The hub joins a picking robot's upper arm to its gearbox and sees 280 N m at the peak, reversing several times a second, so low inertia counts. Measured from the shoulder axis and the arm's centre plane, the gearbox side offers an ISO 9409-1-50-7-M6 face 32 mm to one side, with a 31.5 mm recess and its M6 threads 26 mm deeper, behind a spacer, and the arm is a carbon tube, 62 mm outside and 58 inside, that starts 54 mm out and leads to a joint 370 mm out. It is washed daily, the screws must be reachable from the side away from the gearbox, and 600 are needed a year. A cap with an O-ring closes the hub's open side; an M4 set screw through the barrel holds it, 5 mm from the rim. A fixed ring, 100 mm across, stands 1 mm from the hub's flange face and has the other notch for the zero gauge.

The arm has to be light and hollow, with a round barrel running into a tube at right angles. An investment casting in A356, temper T6, gives that shape with thin walls; only the flange, bore and spigot are milled.

The barrel is 76 mm across. A 63 mm bore from the open side leaves a 10 mm floor for the seven M6 screws and the dowel. A 4 mm stainless ring must lie under the screw heads: at 16 kN each they would press on the bare casting with about 360 MPa, well above its yield strength of about 200. The tube is bonded on a spigot 57.75 mm across and 50 long, which leaves 0.125 mm of epoxy all round.

At the tube's start the moment is 280 × 316 / 370 = 239 N m. The spigot, bored 48, sees about 24 MPa. Its hollow ends on a 40 mm radius round the shoulder axis, so the wall to the bore is an even 8.5 mm and casts soundly. A notch 4 mm wide in the flange face takes the gauge key that sets the arm's zero.

The part in CadQuery (millimetres):

```python
"""Hub. From the shoulder axis and the arm's centre plane: x runs out along the arm, y down, z along the shoulder axis toward the gearbox."""

import cadquery as cq

OUT_PCD = 50
OUT_PILOT = 31.5
HUB_D = 76
HUB_BACK_V = -42
HUB_FACE_V = 32
HUB_FLOOR_V = 22
HUB_BORE = 63
HUB_CAP_SCREW = (5, 4.5)
PRY_AZ, PRY_NOTCH = 60, (8, 1.5)  # for a blade under the cap: width, depth
ZERO_NOTCH = (4, 2)  # width, depth: at an axis's zero two of these face each other, and one flat gauge key slides into both
SHOULDER_NOTCH_R = 33
COLLAR_D, COLLAR_U, COLLAR_BLEND = 66, 54, 4
HUB_CORE_R, HUB_CORE_EDGE = 40, 2  # the spigot's hollow ends on this radius about the shoulder's axis
TUBE_BORE = 58
HUB_SPIGOT_L = 50
SPIGOT_BORE = 48
BOND = 0.25  # epoxy line on a diameter; a jig on the hub's dowel hole and on the stud holes of the joint at the arm's far end holds length and twist while it cures
CLEARANCE = {2.5: 2.9, 3: 3.4, 4: 4.5, 5: 5.5, 6: 6.6, 8: 9, 10: 11}


def above(z):
    return cq.Workplane("XY", origin=(0, 0, z))


def upright(diameter, z, height):
    """A round about the shoulder's axis, with its seam away from the arm."""
    plane = cq.Plane(origin=(0, 0, z), xDir=(-1, 0, 0), normal=(0, 0, 1))
    return cq.Workplane(plane).circle(diameter / 2).extrude(height)


HUB_SCREW_FACE = cq.Workplane("XZ", origin=(0, -HUB_D / 2, HUB_BACK_V + HUB_CAP_SCREW[0]))  # on top of the hub


def hub_body():
    collar = (
        cq.Workplane("YZ")
        .circle(COLLAR_D / 2 - 2)
        .workplane(offset=COLLAR_U)
        .circle(COLLAR_D / 2)
        .loft()
    )
    joint = cq.selectors.BoxSelector((10, -40, -40), (50, 40, 40), boundingbox=True)
    return (
        upright(HUB_D, HUB_BACK_V, -2 * HUB_BACK_V)
        .union(collar)
        .edges(joint)
        .fillet(COLLAR_BLEND)
        .cut(above(HUB_FACE_V).rect(4 * HUB_D, 4 * HUB_D).extrude(HUB_D))
    )


def hub_core(reach):
    """The hollow of spigot and collar. Its floor follows the bore, so that the cast wall between them is even"""
    floor_edge = cq.selectors.BoxSelector((25, -30, -30), (50, 30, 30), boundingbox=True)
    return (
        cq.Workplane("YZ")
        .circle(SPIGOT_BORE / 2)
        .extrude(reach)
        .cut(upright(2 * HUB_CORE_R, -HUB_D / 2, HUB_D))
        .edges(floor_edge)
        .fillet(HUB_CORE_EDGE)
    )


pilot = above(HUB_FACE_V).circle((OUT_PILOT - 0.03) / 2).extrude(3).faces(">Z").edges().chamfer(0.5)
spigot = (
    cq.Workplane("YZ", origin=(COLLAR_U, 0, 0))
    .circle((TUBE_BORE - BOND) / 2)
    .extrude(HUB_SPIGOT_L)
    .faces(">X")
    .edges()
    .chamfer(1)
)
bore = (
    cq.Workplane("XZ")
    .polyline([
        (0, HUB_BACK_V),
        ((HUB_BORE + 1) / 2, HUB_BACK_V),
        (HUB_BORE / 2, HUB_BACK_V + 0.5),
        (HUB_BORE / 2, HUB_FLOOR_V),
        (0, HUB_FLOOR_V),
    ])
    .close()
    .revolve(360, (0, 0, 0), (0, 1, 0))
)
bolts = (
    above(HUB_FACE_V)
    .polarArray(OUT_PCD / 2, 45, 270, 7)
    .circle(CLEARANCE[6] / 2)
    .extrude(HUB_FLOOR_V - HUB_FACE_V)
)
dowel = above(HUB_FACE_V).center(OUT_PCD / 2, 0).circle(6 / 2).extrude(HUB_FLOOR_V - HUB_FACE_V)

# Runs in along the face from the round rim; its round end is centred on the inner radius.
zero_notch = (
    above(HUB_FACE_V)
    .center(0, -HUB_D / 2)
    .slot2D(2 * (HUB_D / 2 - SHOULDER_NOTCH_R) + ZERO_NOTCH[0], ZERO_NOTCH[0], 90)
    .extrude(-ZERO_NOTCH[1])
)
pry_notch = (
    above(HUB_BACK_V)
    .rect(2 * HUB_D, PRY_NOTCH[0])
    .extrude(PRY_NOTCH[1])
    .rotate((0, 0, 0), (0, 0, 1), PRY_AZ)
)
cap_screw = HUB_SCREW_FACE.circle(4 / 2).extrude(HUB_BORE - HUB_D)

result = (
    hub_body()
    .union(pilot)
    .union(spigot)
    .cut(bore)
    .cut(hub_core(COLLAR_U + HUB_SPIGOT_L))
    .cut(bolts)
    .cut(dowel)
    .cut(zero_notch)
    .cut(pry_notch)
    .cut(cap_screw)
)
```
